Two braking resistors sit on the roof of the robot's control cabinet and get hot: 100 W each. They need a guard that keeps hands off and lets the heat out.

From the middle of the pair: the resistors lie side by side at 25 to each side, each 40 wide, 164 long and 20 high. Their leads come up through the roof at the same 25, 100 from the middle along their length, in rubber grommets 20 across. Two threaded posts, M4 and 40 high, stand on the centre line, 100 from the middle each way. Along one long side the top lip of the cabinet's door lies over the roof: it starts 45.5 from the middle and runs outward, its top is 2 above the roof, and the door is drawn off outward with it. The place is a moulding shop, inside a fence, and things will be put down on top. We need 200 a year, painted like the cabinet.

Heat rises, so the guard is a box open below with slots on top. It is laser-cut from DC01 and bent down on all four sides.

The plan is 110 x 230. That leaves 8 beside the resistors, and covers the grommets, which reach 110 from the middle. The top rests on the two posts, 20 above the resistors, under two M4 screws. The walls stop 3 above the roof, so cool air comes in on three sides. On the fourth the door's lip runs under the wall and leaves 1: enough to draw the door off, but little for air, so the walls can't be made deeper.

Twelve slots of 70 x 5 at a pitch of 14 give about 4,100 mm² for the hot air, over two and a half times the gap below, which is about 1,550 mm². At 5 wide they keep fingers out.

The sheet is 2 thick. It takes a tool laid on it, and it can be tumbled to break its edges without bending. The corners stay open, which saves welding and grinding.

CAD program (FreeCAD, mm):

```python
"""Resistor hood. Its origin lies under its top."""

import FreeCAD as App
import Part
from FreeCAD import Vector


def grid(first, second):
    return [(a, b) for a in first for b in second]


def both(size):
    return (-size, size)


CLEARANCE = {3: 3.4, 4: 4.5, 5: 5.5, 6: 6.6, 8: 9, 10: 11, 12: 13.5}
HOOD_D = 110
HOOD_W = 230
HOOD_H = 40
HOOD_T = 2
HOOD_POSTS = grid((0,), both(100))
UP = Vector(0, 0, 1)


def block(width, length, bottom, top, radius):
    """A box centred on the z axis, with its two top edges along y rounded."""
    box = Part.makeBox(width, length, top - bottom, Vector(-width / 2, -length / 2, bottom))
    edges = [
        e for e in box.Edges
        if abs(e.CenterOfMass.z - top) < 1e-4 and abs(abs(e.CenterOfMass.x) - width / 2) < 1e-4
    ]
    return box.makeFillet(radius, edges)


def fold(width, length, low, t):
    """Sheet bent down along both sides; the inside radius is one thickness."""
    outer = block(width, length, low, t, 2 * t)
    inner = block(width - 2 * t, length, low, 0, t)
    return outer.cut(inner)


def slot(x, y, z, overall, width, depth):
    """A slot along x, centred on (x, y), going up from z."""
    s, q = (overall - width) / 2, width / 2
    a, b = Vector(x - s, y - q, z), Vector(x + s, y - q, z)
    c, e = Vector(x + s, y + q, z), Vector(x - s, y + q, z)
    wire = Part.Wire([
        Part.LineSegment(a, b).toShape(),
        Part.Arc(b, Vector(x + s + q, y, z), c).toShape(),
        Part.LineSegment(c, e).toShape(),
        Part.Arc(e, Vector(x - s - q, y, z), a).toShape(),
    ])
    return Part.Face(wire).extrude(UP * depth)


d, w, low, r = HOOD_D / 2, HOOD_W / 2, 3 - HOOD_H, 2 * HOOD_T + 0.5
sides = fold(HOOD_D, 2 * (w - r), low, HOOD_T)
ends = fold(HOOD_W, 2 * (d - r), low, HOOD_T).rotated(Vector(0, 0, 0), UP, 90)
hood = sides.fuse(ends).removeSplitter()

cuts = [slot(0, 14 * (i - 5.5), 0, 70, 5, HOOD_T) for i in range(12)]  # vents
cuts += [Part.makeCylinder(CLEARANCE[4] / 2, HOOD_T, Vector(x, y, 0), UP) for x, y in HOOD_POSTS]
hood = hood.cut(Part.makeCompound(cuts))

result = hood
Part.show(result)
```
